This cover closes the electronics room at the back of a motor and carries the feedback socket. Datum: the joint face and the shaft axis; plus is outward.

- Wall below: 140 x 148 outside, its corners stepped in through (64, 74), (64, 66) and (70, 60). M4 threads at x ±59.5, y ±69.5.
- Seal: a 1.5 mm foam gasket that wants to be squeezed by a third. It runs inside the screws.
- Socket: centre at y +35. Its flange is 28 square and 2.5 thick, and its 20 mm body reaches 5 behind the flange. Four M3 x 8 screws on a 22.6 square. The socket brings its own seal, but the screws lie outside it.
- The socket's mouth, 20 above its seat, may stand at most 40 out.

Coolant splash, about 105 C inside. 3,000 a year.

The socket's screws go 5.5 mm deep, and their holes must not open into the dry room. A flat 4 mm lid alone is too thin for that. So the middle rises in a crown, 100 x 114 and 6 high, with a 3 mm top. Four bosses hang under it. The M3 drillings end 1.7 mm short of the bosses' ends, so no water passes along the threads. The socket's mouth stands 30 out.

The edge is 4 thick and follows the wall's stepped outline. On its underside a recess 1 mm deep holds the gasket, and the rim round it meets the wall metal to metal. That stops the foam at a third's squeeze.

Crown, bosses and recess come straight out of one die in A380. The cover's screw holes and the socket's hole are cast too, with draft. Only the rim is milled and the four threads are tapped.

The model, in CadQuery:

```python
"""Rear cover."""

import math
import cadquery as cq

STOCK = 0.5  # machining stock on the die castings
TAP_DRILL = {3: 2.5, 4: 3.3, 5: 4.2, 6: 5, 8: 6.8, 10: 8.5, 12: 10.2}
PITCH = {3: 0.5, 4: 0.7, 5: 0.8, 6: 1, 8: 1.25, 10: 1.5, 12: 1.75}
CLEARANCE = {3: 3.4, 4: 4.5, 6: 6.6, 8: 9}
GASKET_RECESS = 1
FLANGE = 192
WALL_OUTLINE = [(64, 74, 4), (64, 66, 4), (70, 60, 4)]
COVER_SCREW, COVER_THREAD, COVER_T, COVER_WALL = (59.5, 69.5), 4, 4, 3
COVER_RECESS = [(56.2, 72.6, 1.5), (56.2, 66.2, 2.5), (61.8, 66.2, 2.5), (68.6, 59.4, 2.5)]  # it passes inside the screws
CROWN, CROWN_R, CROWN_H = (100, 114), 14, 6
SMALL_THREAD = 3
SOCKET_Y = 35
SOCKET_HOLE = 20
SOCKET_SCREWS = 22.6


def corners_of(x, y):
    return [(x, y), (-x, y), (-x, -y), (x, -y)]


SOCKET_SCREW_PLACES = [(x, SOCKET_Y + y) for x, y in corners_of(SOCKET_SCREWS / 2, SOCKET_SCREWS / 2)]


def outline(points):
    """A sketch through rounded corners (x, y, radius)."""
    sketch = cq.Sketch().face(cq.Wire.makePolygon([cq.Vector(x, y, 0) for x, y, _ in points], close=True))
    for x, y, radius in points:
        sketch = sketch.vertices(cq.selectors.NearestToPointSelector((x, y, 0))).fillet(radius).reset()
    return sketch


def rounded_rect(width, height, radius):
    return cq.Sketch().rect(width, height).vertices().fillet(radius).reset()


def at(z):
    return cq.Workplane("XY", origin=(0, 0, z))


def pegs(places, d, z0, z1, draft=0):
    """Round bosses or cored holes, d across at z0, narrowing toward z1."""
    return at(z0).pushPoints(places).circle(d / 2).extrude(z1 - z0, taper=draft)


def drill_depth(thread, depth):
    return depth + 2 * PITCH[thread]


def tapped(body, places, thread, z, depth):
    """Blind tapped holes from z; depth is negative toward -z."""
    drilled = math.copysign(drill_depth(thread, abs(depth)), depth)
    return body.cut(pegs(places, thread, z, z + depth)).cut(pegs(places, TAP_DRILL[thread], z, z + drilled))


def four_corners(corner):
    """Mirrors the corners of one quarter about both axes."""
    half = [(x, -y, r) for x, y, r in corner] + corner[::-1]
    return half + [(-x, y, r) for x, y, r in half[::-1]]


COVER_H = COVER_T + CROWN_H
SOCKET_BOSS_D, SOCKET_DEPTH = 7, 6.3


def cover_room():
    """The hollow of the crown, over the gasket's recess."""
    room = (
        at(GASKET_RECESS)
        .placeSketch(rounded_rect(CROWN[0] - 4.5, CROWN[1] - 4.5, CROWN_R - 2.25))
        .extrude(COVER_H - COVER_WALL - GASKET_RECESS, taper=12)
        .faces(">Z")
        .edges()
        .fillet(1)
    )
    recess = (
        at(GASKET_RECESS)
        .placeSketch(outline(four_corners(COVER_RECESS)))
        .extrude(-GASKET_RECESS - STOCK, taper=-2)
    )
    return room.union(recess)


def cover_casting():
    wall = at(-STOCK).placeSketch(outline(four_corners(WALL_OUTLINE))).extrude(COVER_T + STOCK, taper=2)
    crown = at(COVER_T).placeSketch(rounded_rect(*CROWN, CROWN_R)).extrude(CROWN_H, taper=12)
    crown_foot = cq.selectors.BoxSelector(
        (-CROWN[0] / 2 - 1, -CROWN[1] / 2 - 1, COVER_T - 0.1),
        (CROWN[0] / 2 + 1, CROWN[1] / 2 + 1, COVER_T + 0.1),
        boundingbox=True,
    )
    return (
        wall.union(crown)
        .faces(">Z")
        .edges()
        .fillet(3)
        .edges(crown_foot)
        .fillet(1.5)
        .cut(cover_room())
        .union(pegs(SOCKET_SCREW_PLACES, SOCKET_BOSS_D, COVER_H - COVER_WALL, GASKET_RECESS, 3))
        .cut(pegs([(0, SOCKET_Y)], SOCKET_HOLE + 0.6, COVER_H, COVER_H - COVER_WALL, 3))
        .cut(pegs(corners_of(*COVER_SCREW), CLEARANCE[COVER_THREAD] + 0.4, COVER_T, -STOCK, 3))
    )


cover = cover_casting().cut(at(0).circle(FLANGE).extrude(-1))
cover = tapped(cover, SOCKET_SCREW_PLACES, SMALL_THREAD, COVER_H, -SOCKET_DEPTH)

result = cover
```
